Lift-off covers in a cart's deck must bear the same die cradles as the deck itself. Design the stiffener that stands under the cover plate. Depths are from the plate's underside.

- The cover plate is 12 mm steel. It rests on two beams whose facing edges are 450 mm apart.
- Stiffeners stand every 240 mm and run from beam to beam.
- At both ends they meet a strip 40 mm deep. The strips' inner faces are 416 mm apart.
- A battery's cover and its screws lie 118 mm down and must not be touched.
- The cradle presses with 0.23 N/mm², so each stiffener and its share of plate carry about 25 kN.
- The covers are lifted off for service, so weight counts.
- 840 a year.

Plate and stiffener work together as a T-beam over the 450 mm gap. The moment is 55 N/mm × 450² / 8 = 1.4 kN m. A rib 90 mm deep and 12 thick brings its lower edge to about 41 MPa. At 40 mm deep it would see about 156, nearly four times as much. The 90 mm also leaves 28 above the battery cover's screws.

Near the supports the moment fades, so the lower corners are cut at 45°. The depth falls from 90 to 40 mm at the ends, where it matches the strips and can be welded to their full height. The cuts also save a little weight.

The rib is 416 mm long, in S235 to weld easily to the plate. It is a flat outline, laser-cut.

The model, in CadQuery:

```python
"""Hatch rib."""

import cadquery as cq

WEB_T = 12
RIB_PITCH = 600
BEAM_W = 150
HATCH_RIB_H = 90
HATCH_RIB_PLAY = 5
HATCH_BAND, HATCH_SPAN = (1500, WEB_T, 40), RIB_PITCH - BEAM_W - 2 * HATCH_RIB_PLAY

rib = (
    cq.Workplane("XY")
    .box(HATCH_SPAN - 2 * HATCH_BAND[1], HATCH_RIB_H, WEB_T)
    .edges("|Z and <Y")
    .chamfer(HATCH_RIB_H - HATCH_BAND[2])
    .translate((0, -HATCH_RIB_H / 2, 0))
)

result = rib
```
